This sheet closes the top of a robot's medicine compartments and carries the equipment above them. Origin: the middle of its lower face; x is toward the doors, y rearward.

- Fit between side frames 447 mm apart and end walls 520 mm apart, and tie all four together. Their rivet holes lie 14 mm up: at y ±79 and ±219 in the sides, at x 0 and ±180 in the ends.
- Carry a circuit board on (±70, ±55), a converter on (−120, −72) and (−120, −158), and the roof on (±175, ±150).
- Hold two door straps, each pulling up to 360 N, by M4 screws at (186, ±116) and (186, ±144).
- Pass cable grommets of 36 mm at (−110, 0) and (130, 0).
- The lower face is wiped with disinfectant.
- 200 a year.

The compartment side must be plain and easy to wipe, so everything that stiffens or joins the sheet points upward. The part is a tray of 304 stainless, which stands disinfectants of alcohol or quaternary ammonium without a coating. One with chlorine must be wiped off with water, or it pits the steel.

The sheet is 1.5 mm thick, with four flanges 24 mm high. They stiffen its edges and take the rivets, eight in the sides and six in the ends, which tie frames and walls into a box. The flanges stop short of the corners, so they fold freely and need no welding.

The door straps pull mainly along the sheet, which is its strong direction. Each strap has two 4.5 mm screw holes.

Board and converter stand on fasteners pressed into the sheet from below, in holes of 4.2 and 4 mm, so their screws and nuts stay above the sheet. All holes are cut by laser with the outline, before folding.

The part in FreeCAD (millimetres):

```python
"""Ceiling. It lies turned over about x, with its flanges up, and carries the lock board."""

import FreeCAD as App
import Part
from FreeCAD import Vector

SIDES, ENDS, ROWS = (1, -1), (-1, 1), (1, -1)  # right and left; front and rear; upper and lower
CLEAR = {3: 3.4, 4: 4.5, 5: 5.5, 6: 6.6, 8: 9}  # clearance holes, ISO 273 medium


def four(x, y):
    """The corners of a rectangle about the origin."""
    return [(side * x, end * y) for end in ENDS for side in SIDES]


def shifted(spots, x, y):
    return [(x + u, y + v) for u, v in spots]


HALF_W = 225
HALF_L = 320
BASE_T = 8
PLATE_Z = 30
PLATE_TOP = PLATE_Z + BASE_T
FORMED_T = 3
COVER_OUT = 10
PANEL_Y = HALF_L - FORMED_T
ROOF_TOP = 1219
ROOF_BOSSES = four(175, 150)
BOSS_L = 56
FRAME_T, WALL_T, SHELF_T = 1.5, 1, 1.5
INNER_X, WALL_Y, DIVIDER_Y = HALF_W - FRAME_T, PANEL_Y - BOSS_L - WALL_T, 37
CEILING_TOP = ROOF_TOP - FORMED_T - BOSS_L
SHELF_FLANGE = 24
RIVET_HOLE = 4.2
SHELF_RIVET = 14
SHELF_Y = (WALL_Y + DIVIDER_Y + WALL_T) / 2
SHELF_RIVET_Y, END_RIVET_X = (-70, 70), (-180, 0, 180)
SIDE_RIVET_Y = [end * SHELF_Y + y for end in ENDS for y in SHELF_RIVET_Y]
RISER_X, RISER_D = (-110, 130), 36  # cables pass the ceiling here
LOCK_BOARD_HOLES = four(70, 55)
TRAY_T = 2
TRAY_Z = 126
TRAY_TOP = TRAY_Z + TRAY_T
UNITS = {
    "Servo driver": ((0, -100, PLATE_TOP), (150, 90, 31), four(82, 30)),
    "Safety controller": ((0, -200, PLATE_TOP), (72, 84, 36), [(-43, 0), (43, 0)]),
    "Contactor": ((0, 185, PLATE_TOP), (56, 44, 48), [(-35, 0), (35, 0)]),
    "Main fuse": ((-45, -150, TRAY_TOP), (56, 22, 24), [(-35, 0), (35, 0)]),
    "Branch fuse": ((0, 228, PLATE_TOP), (56, 22, 24), [(-35, 0), (35, 0)]),
    "Inertial unit": ((105, 70, PLATE_TOP), (24, 28, 14), [(0, -21), (0, 21)]),
    "Computer": ((0, -210, TRAY_TOP), (150, 90, 52), four(82, 28)),
    "Router": ((58, -120, TRAY_TOP), (50, 44, 26), [(-32, 0), (32, 0)]),
    "Converter": ((0, 266, PLATE_TOP), (74, 32, 74), [(-43, 0), (43, 0)]),
    "Standby battery": ((0, -266, PLATE_TOP), (56, 36, 46), [(-35, 0), (35, 0)]),
    "Charge guard": ((-198, -140, PLATE_TOP), (30, 64, 30), [(0, -39), (0, 39)]),
    "Cabinet converter": ((-120, -115, CEILING_TOP), (74, 74, 32), [(0, -43), (0, 43)]),  # in the roof bay
}
ANCHOR_HOLES = [(20, way * 14) for way in ROWS]  # from the outer face of the bracket that holds a strap
STRAP_Y = 130
ANCHOR_SCREW_Y, CEILING_ANCHOR_X = [end * STRAP_Y + y for end in ENDS for _, y in ANCHOR_HOLES], 206


def block(half_x, half_y, bottom, top, radius):
    """A block about the z axis, rounded along its two upper edges that run in y."""
    box = Part.makeBox(2 * half_x, 2 * half_y, top - bottom, Vector(-half_x, -half_y, bottom))
    edges = [
        e for e in box.Edges
        if abs(e.CenterOfMass.z - top) < 0.01 and abs(abs(e.CenterOfMass.x) - half_x) < 0.01
    ]
    return box.makeFillet(radius, edges)


def tray(half_x, half_y, thickness, flange):
    """A sheet with its upper face at z = 0 and four flanges turned down, relieved at the corners."""
    bend = 2 * thickness
    channels = []
    for half, length, angle in ((half_x, half_y, 0), (half_y, half_x, 90)):
        reach = length - bend - 1
        outer = block(half, reach, -flange, 0, bend)
        inner = block(half - thickness, reach + 1, -flange - 1, -thickness, bend - thickness)
        channels.append(outer.cut(inner).rotated(Vector(0, 0, 0), Vector(0, 0, 1), angle))
    return channels[0].fuse(channels[1]).removeSplitter()


def holes(spots, d):
    """Round holes at (x, y) through the sheet."""
    return [Part.makeCylinder(d / 2, SHELF_T + 2, Vector(x, y, -SHELF_T - 1)) for x, y in spots]


def side_holes(spots, d):
    """Holes at (y, z) through both sides."""
    return [
        Part.makeCylinder(d / 2, 2 * HALF_W + 2, Vector(-HALF_W - 1, y, z), Vector(1, 0, 0))
        for y, z in spots
    ]


def end_holes(spots, d):
    """Holes at (x, z) through both ends."""
    return [
        Part.makeCylinder(d / 2, 2 * (HALF_L + COVER_OUT), Vector(x, -HALF_L - COVER_OUT, z), Vector(0, 1, 0))
        for x, z in spots
    ]


def unit_holes(z):
    """Fixing holes of the cased units that stand at this height."""
    return [spot for (x, y, base), _, ears in UNITS.values() if base == z for spot in shifted(ears, x, y)]


ceiling = tray(INNER_X, WALL_Y, SHELF_T, SHELF_FLANGE)
cutters = side_holes([(y, -SHELF_RIVET) for y in SIDE_RIVET_Y], RIVET_HOLE)
cutters += end_holes([(x, -SHELF_RIVET) for x in END_RIVET_X], RIVET_HOLE)
cutters += holes(ROOF_BOSSES, CLEAR[4])
cutters += holes(LOCK_BOARD_HOLES, 4.2)
cutters += holes([(x, -y) for x, y in unit_holes(CEILING_TOP)], 4)
cutters += holes([(side * (CEILING_ANCHOR_X - ANCHOR_HOLES[0][0]), y) for side in (1,) for y in ANCHOR_SCREW_Y], CLEAR[4])
cutters += holes([(x, 0) for x in RISER_X], RISER_D)

result = ceiling.cut(cutters)
Part.show(result)
```
